Purpose: to hold one propeller motor on the end of a drone's arm, above or below the tube.

Datum: the tube's axis, at the motor's centre.
- Mount: two upright aluminium walls, outer faces 76 mm apart, 116 mm long, edges 103 mm from the axis.
- Threads in each wall, 84 mm from the axis: M5 at 42 mm either side of centre for this part, M4 at 26 mm either side for a plastic cover that goes over it.
- Motor: flat base with four M6 threads on an 80 mm circle, at 45° to the tube, and a centring spigot 40 mm in diameter and 3 mm high.
- Motor loads: 490 N of thrust, toward or away from the tube, and 45 N m of torque.
- The motor must stand square and centred.
- Outdoor use with chemical spray; 800 needed each year.

A channel that slips over the two walls locates itself and puts its screws in shear. At 800 a year an extrusion die pays, and each seat is then a 116 mm length sawn off 6061-T6.

Inside it is 76.2 mm wide, 0.1 mm clear of each wall. Extrusion holds such an open width only to about ±0.5 mm, so the die leaves 0.5 mm extra on the inside of each skirt, and both are milled to 76.2 mm after sawing. The 5 mm web rests on the walls' edges, so thrust toward the tube goes straight into them. The 3 mm skirts reach 31 mm down, past the screws. Four M5 screws cross from skirt to wall 57 mm from the motor's axis, so 45 N m puts about 200 N on each. Thrust away from the tube adds 490 / 4 = 122 N.

The 40.2 mm pilot and the four 6.6 mm motor holes are cut in one set-up, which keeps the motor centred. A chamfer leads the spigot in. Both skirts also have 4.5 mm holes for the cover's screws, so any seat fits either side. Two 24 mm holes in the web save 12 g.

CAD program (CadQuery, mm):

```python
"""Motor seat."""

import cadquery as cq

CLEAR = {3: 3.4, 4: 4.5, 5: 5.5, 6: 6.6, 8: 9}  # ISO 273 clearance holes
LEAD_IN = 0.8
MOUNT_L = 116
MOUNT_Y = 38
MOUNT_Z = 103
SEAT_SCREW = (42, 84)
SEAT_T, SEAT_SKIRT, SEAT_PLAY = 5, 3, 0.1
SEAT_Z, SEAT_Y = MOUNT_Z + SEAT_T, MOUNT_Y + SEAT_PLAY + SEAT_SKIRT
SHROUD_SCREW = 26
MOTOR_CIRCLE = 80
MOTOR_SPIGOT = 40
MOTOR_SCREWS = (45, 135, 225, 315)

SEAT_FIXINGS = ((SEAT_SCREW[0], 5), (SHROUD_SCREW, 4))  # this seat's screws and the plastic cover's
SEAT_PILOT = MOTOR_SPIGOT + 0.2

# A length of aluminium profile along X
base = cq.Workplane("XY", origin=(0, 0, 72))
channel = (
    base.box(MOUNT_L, 2 * (SEAT_Y - SEAT_SKIRT), MOUNT_Z - 72, centered=(True, True, False))
    .edges("|X and >Z")
    .fillet(0.4)
)
seat = (
    base.box(MOUNT_L, 2 * SEAT_Y, SEAT_Z - 72, centered=(True, True, False))
    .edges("|X and >Z")
    .fillet(2)
    .cut(channel)
    .edges("|X and <Z")
    .fillet(1)
)

# Motor screws, vents and the pilot bore with the chamfer at its mouth
top = cq.Workplane("XY", origin=(0, 0, SEAT_Z))
seat = (
    seat.copyWorkplane(top)
    .polarArray(MOTOR_CIRCLE / 2, MOTOR_SCREWS[0], 360, len(MOTOR_SCREWS))
    .hole(CLEAR[6], SEAT_T)
    .copyWorkplane(top)
    .pushPoints([(41, 0), (-41, 0)])
    .hole(24, SEAT_T)
    .copyWorkplane(top)
    .cskHole(SEAT_PILOT, SEAT_PILOT + 2 * LEAD_IN, 90, SEAT_T)
)

# Fixings through both skirts
side = cq.Workplane("XZ", origin=(0, -SEAT_Y, 0))
for x, d in SEAT_FIXINGS:
    seat = (
        seat.copyWorkplane(side)
        .pushPoints([(x, SEAT_SCREW[1]), (-x, SEAT_SCREW[1])])
        .hole(CLEAR[d])
    )

result = seat
```
